A bench winding machine stands on a box frame. This horizontal member ties two uprights together along the front and back. One piece serves three places, bottom front, bottom back and top front, so 150 are needed a year.

- Uprights: 30 mm square steel tube, 412 mm apart between their facing sides. Outer faces finish flush, as wall sheets lie on them.
- Corner plates, 8 or 10 mm thick, meet the inner face 30 mm behind the outer one, from 6 to 70 mm off each upright.
- At the bottom, a floor sheet rests 30 mm above the frame's underside.
- At the top, the table rests on the member. Two upright bars end 30 mm below the table, 178 mm either side of the middle.
- Load: half the machine's 68 kg, 334 N, at mid-length
- Indoors, with wire dust; it must not rust.

The neighbours on all four sides ask for a 30 mm square outline, so what remains open is how much of it to fill. I take S235 tube with 2 mm walls, sawn to 412 mm. It welds readily to the uprights and weighs 0.7 kg, where a solid bar would weigh 2.9 kg.

It is strong enough: 334 N x 412 mm / 4 = 34 N m, on a section modulus of about 1,650 mm³ at the vent hole, gives 21 N/mm².

The ends are cut square and welded against the uprights, which closes the tube. Heated air would then blow out through the last of the seam, so a 4 mm vent hole goes through one wall at mid-length. That wall faces down, where no dust falls in. The rail is coated together with the welded frame.

Nothing in the piece is handed, so the same cut length fits all three places.

CAD program (FreeCAD, mm):

```python
"""Long rail, drawn upright: its length runs along Z, with mid-length at the origin. In the frame it lies level, with its +X side down."""

import FreeCAD as App
import Part
from FreeCAD import Vector

cabinet_l = 475
sheet_t = 1.5
tube, tube_wall, tube_r, vent_d = 30, 2, 4, 4
frame_l = cabinet_l - 2 * sheet_t
bay_l = frame_l - 2 * tube


def rounded_bar(width, radius, length):
    bar = Part.makeBox(width, width, length, Vector(-width / 2, -width / 2, -length / 2))
    corners = [e for e in bar.Edges if e.BoundBox.ZLength > length / 2]
    return bar.makeFillet(radius, corners)


def frame_tube(length):
    outer = rounded_bar(tube, tube_r, length)
    inner = rounded_bar(tube - 2 * tube_wall, tube_r - tube_wall, length)
    return outer.cut(inner)


length = bay_l

rail = frame_tube(length)
vent = Part.makeCylinder(vent_d / 2, 2 * tube_wall, Vector(tube / 2, 0, 0), Vector(-1, 0, 0))  # weld vent

result = rail.cut(vent)
Part.show(result)
```
